- Twelve of these stand in a row above each breaker pole's contacts. They must pull the arc upward, split it into short arcs and cool it.
- Datum: x from the pole's middle, z up from the feet.
- Held by two insulating cheeks, 3 mm thick, with inner faces at x ±41. Each cheek has slots 12.2 mm high and 2.2 mm wide, centred at z 284 and 326, at 6.3 mm pitch along the row.
- Room in height: z 268 to 356.5, where a gas filter lies.
- The arcing finger's horn, 10 mm wide, swings through the row at x 0 and reaches up to z 280.
- Faults up to 100 kA at 600 V; gas must pass upward between neighbours.
- One shape should serve all twelve places.
- 126,000 a year.

Steel is chosen because it is magnetic: the arc's own field draws it into a notch in the plate. At 126,000 a year the plates are blanked from 2 mm DC01 strip in one stroke, then nickel-plated against rust.

The notch is 52 mm wide at the foot and narrows over 28 mm to a slit 5 mm wide and 16 mm high. It clears the horn by about 8 mm at the closest. The slit stands 4 mm off the middle. Every other plate is turned over, so neighbouring slits lie 8 mm apart and the arc has to zigzag, which lengthens it. One die makes both hands.

At 6.3 mm pitch, a 2 mm plate leaves a 4.3 mm gap for the gas.

The plate is 82 mm wide and 78 mm high. Two tabs a side, 12 mm high and 3 mm long, fill the cheeks' slots and end flush with their outer faces. They are placed alike on both sides, so a turned plate fits the same slots.

The model, in build123d:

```python
"""Arc plate. Its notch draws the arc up into a slit off the middle; every other plate is turned over, so the arc must zigzag.
Drawn lying flat: y here is the height above the feet, and the thickness runs along z."""

from math import dist
from build123d import *

CHEEK_X = 41
CHEEK_T = 3
ARC_PLATE_T = 2
ARC_TABS, ARC_TAB_H = (284, 326), 12


def outline(*corners):
    """A polygon; a corner's third figure is its radius."""
    with BuildSketch() as sketch:
        area = sum(a[0] * b[1] - b[0] * a[1] for a, b in zip(corners, corners[1:] + corners[:1]))
        Polygon(*[c[:2] for c in (corners if area > 0 else corners[::-1])], align=None)
        for radius in sorted({c[2] for c in corners if len(c) > 2}):
            fillet([v for v in sketch.vertices() if any(dist((v.X, v.Y), c[:2]) < 1e-6 for c in corners if c[2:] == (radius,))], radius)
    return sketch.sketch


def rect(u0, u1, v0, v1, radius=0):
    with BuildSketch() as sketch, Locations(((u0 + u1) / 2, (v0 + v1) / 2)):
        if radius:
            RectangleRounded(abs(u1 - u0), abs(v1 - v0), radius)
        else:
            Rectangle(abs(u1 - u0), abs(v1 - v0))
    return sketch.sketch


def profile(*shapes, less=(), within=None):
    with BuildSketch() as sketch:
        for shape in shapes:
            add(shape)
        for shape in less:
            add(shape, mode=Mode.SUBTRACT)
        if within:
            add(within, mode=Mode.INTERSECT)
    return sketch.sketch


def plate(thickness, *shapes, less=()):
    with BuildPart() as part:
        extrude(profile(*shapes, less=less), amount=thickness, dir=(0, 0, 1))
    return part.part


def chute_plate(*notch):
    tabs = [rect(s * (CHEEK_X - 5), s * (CHEEK_X + CHEEK_T), z - ARC_TAB_H / 2, z + ARC_TAB_H / 2, 1) for s in (-1, 1) for z in ARC_TABS]
    return plate(ARC_PLATE_T, outline((-CHEEK_X, 270, 1), *notch, (CHEEK_X, 270, 1), (CHEEK_X, 348, 1), (-CHEEK_X, 348, 1)), *tabs)


result = chute_plate((-26, 270, 3), (1.5, 298, 3), (1.5, 314, 2), (6.5, 314, 2), (6.5, 298, 3), (26, 270, 3))
```
